A double-ended stepper motor drives two long rods, one on each side, and each needs joining to the motor. Measure along the shaft from the motor's flange.

The motor shaft is 5 mm and ends at 17 mm; it has a flat 0.5 mm deep from 5 mm onward. The rod is 6 mm and begins at 18 mm, with an equal flat from 20 to 28 mm. The rod's only bearing is about 266 mm from the flange; expect up to 0.2 mm of misalignment there. A bracket takes up to the first 4.5 mm, and screw ends come within 16.9 mm of the axis.

Torque is 0.25 N m, reversing constantly, at up to 250 rpm. Any play shows in the engraving. It must come apart for service. 6,000 a year.

Play is the enemy here, so the coupling is one rigid sleeve. The rod itself takes up the misalignment: 236 mm of 6 mm steel bends by 0.2 mm under about 0.6 N, which the bearings do not notice.

It is turned from 6061-T6 bar, 14 mm in diameter and 25 mm long, and sits from 5 to 30 mm. That gives 12 mm of grip on each shaft. Both bores are made in one chucking, so they share an axis; each is 0.02 mm over its shaft. The 5 mm bore runs through and the 6 mm bore stops in the middle.

An M3 set screw, 6 mm from each end, lands on each flat, so reversing torque cannot slip it round. Threadlocker keeps both screws from working loose, which would let in play. The wall is 4 mm or more, enough for eight turns of thread, and a 4 mm screw stays below the surface. The outside is anodised; the bores are masked to keep their size.

The part in build123d (millimetres):

```python
"""Rod coupling, along z; z = 0 is its motor end, 5 mm from the motor's flange."""

import math
from collections import namedtuple
from build123d import *

X = Vector(1, 0, 0)
PITCH = {1.6: 0.35, 2: 0.4, 2.5: 0.45, 3: 0.5, 4: 0.7, 5: 0.8, 8: 1.25}  # ISO metric coarse
Bore = namedtuple("Bore", "kind d at way depth lead")


def bores(kind, d, way, depth, *points, lead=0):
    return [Bore(kind, d, Vector(p), way, depth, lead) for p in points]


SHAFT_D = 5
ROD_D = 6
Coupling = namedtuple("Coupling", "d length bore_a bore_b screw_at")
Y_COUPLING = Coupling(14, 25, SHAFT_D, ROD_D, 6)
FIT = 0.02  # play of a bore that slips over a bought shaft
COUPLING_EDGE = 0.4
CUT = Mode.SUBTRACT


def outline(*points, mode=Mode.ADD):
    turn = sum(a[0] * b[1] - a[1] * b[0] for a, b in zip(points, points[1:] + points[:1]))
    Polygon(*(points if turn > 0 else points[::-1]), align=None, mode=mode)


def turned(*points, mode=Mode.ADD):
    """Revolves an outline of (radius, z) about z."""
    with BuildSketch(Plane.XZ) as half:
        outline(*points)
    revolve(half.sketch, Axis.Z, mode=mode)


def tap_drill(d):
    return round(d - PITCH[d] + 0.01, 1) if d > 2.5 else round(d - PITCH[d], 2)


def pilot_drill(d):
    """The drill that goes before a reamer."""
    return round(d - 0.2, 1)


def drill_depth(hole):
    """How far the full diameter of the drill goes in a blind hole."""
    return hole.depth + (2 * PITCH[hole.d] if hole.kind == "blind tap" else 0.6 if hole.kind == "blind ream" else 0)


def make_holes(holes):
    tools = []
    for h in holes:
        plane = Plane(h.at, z_dir=-h.way)
        tools.append(Solid.make_cylinder(h.d / 2, h.depth, plane))
        if h.lead:
            tools.append(Solid.make_cone(h.d / 2 + h.lead, h.d / 2 - h.lead, 2 * h.lead, plane))
        if h.kind.startswith("blind"):
            r = (tap_drill(h.d) if h.kind == "blind tap" else pilot_drill(h.d) if h.kind == "blind ream" else h.d) / 2
            tools += [Solid.make_cylinder(r, drill_depth(h), plane), Solid.make_cone(r, 0, r / math.tan(math.radians(59)), plane.offset(drill_depth(h)))]
    for tool in tools:
        add(tool, mode=CUT)


def coupling_holes(c):
    return [h for bore, z in ((c.bore_a, c.screw_at), (c.bore_b, c.length - c.screw_at)) for h in bores("tap", 3, X, c.d / 2 - bore / 4, (c.d / 2, 0, z))]


c = Y_COUPLING

a, b, r, edge = (c.bore_a + FIT) / 2, (c.bore_b + FIT) / 2, c.d / 2, COUPLING_EDGE
with BuildPart() as part:
    turned((a + edge, 0), (r - edge, 0), (r, edge), (r, c.length - edge), (r - edge, c.length), (b + edge, c.length), (b, c.length - edge), (b, c.length / 2), (a, c.length / 2), (a, edge))
    make_holes(coupling_holes(c))

result = part.part
```
